In an oven door hinge, a sprung roller pulls the door shut. This piece links the roller's axle to the spring's push rod. Positions are from the axle's centre.
- Roller: 7 mm across, 8 mm wide, on a 3.8 mm axle. A 3 mm thick cam reaches it from the front.
- Push rod: parallel to the travel, 2.1 mm above the axle. Its 7.5 mm collar bears 8.7 mm behind the axle, and its 3.3 mm tail is riveted on.
- Spring force: 113 to 185 N in use, 212 N at full travel.
- Travel: 5 mm, straight back.
- Guide: a slot 3.2 mm wide in a 1.5 mm top plate, 6.8 to 8.3 mm above the axle and 5 to 15.5 mm behind its front position.
- Moving links pass below, up to 4 mm under the axle.
- Greased, 130 °C, 20,000 cycles.
- Make 500,000 a year.

A fork with a flat back does the job: two cheeks for the axle, and a back for the rod. I fold it from 1.2 mm DC01, which takes the tight 0.6 mm inside bends. It comes off a progressive die, then is tumbled and zinc plated.

The cheeks stand 8.4 mm apart, 0.2 mm clear of the roller on each side. They are rounded to 3.5 mm about the axle, the roller's own radius, so they stay above the links. The rod's collar nearly fills the width between the cheeks, so the spring's force enters close to them and hardly bends the back.

A lug 2.8 mm wide rises from the back into the slot of the top plate, flush with its upper face. With 0.2 mm of play a side it keeps the fork on the slot's centre line. The rod's hole is 3.5 mm, for the 3.3 mm tail.

The model, in FreeCAD:

```python
"""Carrier."""

from math import acos, atan2, cos, degrees, hypot, radians, sin

import FreeCAD as App
import Part
from FreeCAD import Vector

HEIGHT = 24
AXLE_Z = 15.7
AXLE_D = 4
CARRIER_T, CARRIER_BEND_R, CARRIER_GAP = 1.2, 0.6, 8.4
CARRIER_R, CARRIER_BACK, CARRIER_TOP = 3.5, 7.5, 5.8
LUG_W = 2.8
PUSH_D = 3.5
PUSH_Z = 17.8  # the push rod's height, from the same base as AXLE_Z and HEIGHT, the top plate's upper face


def polar(r, angle):
    return r * cos(radians(angle)), r * sin(radians(angle))


def bent_block(x_end, width, bend_r):
    block = Part.makeBox(
        x_end + 2 * CARRIER_R, width, 2 * LUG_TOP, Vector(-2 * CARRIER_R, -width / 2, -LUG_TOP)
    )
    bends = [e for e in block.Edges if e.BoundBox.ZLength > 1 and e.BoundBox.XMin > 0]
    return block.makeFillet(bend_r, bends)


LUG_TOP, PUSH_RISE = HEIGHT - AXLE_Z, PUSH_Z - AXLE_Z

back, width = CARRIER_BACK + CARRIER_T, CARRIER_GAP + 2 * CARRIER_T

# U-shaped channel, open towards -x
channel = bent_block(back, width, CARRIER_BEND_R + CARRIER_T)
inside = bent_block(CARRIER_BACK, CARRIER_GAP, CARRIER_BEND_R)

# Cheek outline: the sloping edge runs from the bend to a tangent on the round end
bend_x = CARRIER_BACK - CARRIER_BEND_R
tangent_angle = degrees(atan2(CARRIER_TOP, bend_x) + acos(CARRIER_R / hypot(bend_x, CARRIER_TOP)))
tangent_x, tangent_z = polar(CARRIER_R, tangent_angle)
points = [
    Vector(0, -width, -CARRIER_R),
    Vector(back, -width, -CARRIER_R),
    Vector(back, -width, CARRIER_TOP),
    Vector(bend_x, -width, CARRIER_TOP),
    Vector(tangent_x, -width, tangent_z),
]
round_end = Part.Arc(points[-1], Vector(-CARRIER_R, -width, 0), points[0]).toShape()
outline = Part.Wire(Part.makePolygon(points).Edges + [round_end])
axle_hole = Part.makeCylinder(AXLE_D / 2, 2 * width, Vector(0, -width, 0), Vector(0, 1, 0))
cheek = Part.Face(outline).extrude(Vector(0, 2 * width, 0)).cut(axle_hole)

# Lug that runs in the slot of the top plate
lug = Part.makeBox(CARRIER_T, LUG_W, LUG_TOP, Vector(CARRIER_BACK, -LUG_W / 2, 0))
lug = lug.makeFillet(0.6, [e for e in lug.Edges if e.BoundBox.XLength > CARRIER_T / 2])
push_hole = Part.makeCylinder(
    PUSH_D / 2, CARRIER_T, Vector(CARRIER_BACK, 0, PUSH_RISE), Vector(1, 0, 0)
)

result = channel.cut(inside).common(cheek).fuse(lug).cut(push_hole).removeSplitter()
Part.show(result)
```
